Needed: a carrier that stands a remote control on its long edge inside a small air test chamber. Forty a year.

- The chamber is a pocket in an aluminium block, 75 x 21 mm with 5 mm corners, 34 mm deep.
- The remote is 63 long, 40 high as it stands and 20 thick, with 12 mm corners, and weighs 50 g. A wire loop, 16 high, stands out 6 mm from the middle of one end.
- The remote may be loaded either way round.
- Its top must stand 9 mm above the pocket's mouth.
- A test port of 9.7 mm diameter opens in one end wall, 19.5 mm above the pocket's floor. It must stay free.
- Air must reach the remote's underside, and spare volume in the chamber should be small.
- The carrier comes out by hand for cleaning and must not scratch the remote.

The height follows at once: 34 + 9 − 40 leaves a floor of 3 mm. I mill the piece from black acetal, which is soft against the remote's shell.

It is 74.5 x 20.5 mm, 0.25 mm smaller than the pocket on every side, so it drops in and lifts out with no fastener. The pocket's own walls guide the remote's faces, so the carrier needs none there. It is an open channel with an end wall at each end.

The end walls stand 68 mm apart and centred, so the remote fits both ways round. They fill volume beyond the remote's ends, but only up to 13 mm. That keeps them under the loop, which starts 15 mm up, and under the port, whose lower edge is at 14.6 mm.

Three channels across the floor, 8 mm wide and 1 mm deep, bring air under the remote.

The model, in build123d:

```python
"""Nest insert. Carries the remote on its long edge and fills dead volume."""

from build123d import *

POCKET_L, POCKET_W, POCKET_R = 75, 21, 5
INSERT_H, INSERT_FLOOR, INSERT_PLAY = 13, 3, 0.25
CRADLE_L = 68  # centred, so that the insert and the remote go in either way round
CHANNEL_W, CHANNEL_DEPTH, CHANNEL_PITCH, CHANNELS = 8, 1, 16, 3  # air reaches the remote's underside
INSERT_SIZE = (POCKET_L - 2 * INSERT_PLAY, POCKET_W - 2 * INSERT_PLAY, POCKET_R - INSERT_PLAY)  # length, width, corner radius
UP = (Align.CENTER, Align.CENTER, Align.MIN)
DOWN = (Align.CENTER, Align.CENTER, Align.MAX)
CUT = Mode.SUBTRACT

with BuildPart() as insert:
    with BuildSketch():
        RectangleRounded(*INSERT_SIZE)
    extrude(amount=INSERT_H)
    with Locations((0, 0, INSERT_FLOOR)):
        Box(CRADLE_L, POCKET_W, INSERT_H, align=UP, mode=CUT)
        with GridLocations(CHANNEL_PITCH, 0, CHANNELS, 1):
            Box(CHANNEL_W, POCKET_W, CHANNEL_DEPTH, align=DOWN, mode=CUT)

result = insert.part
```
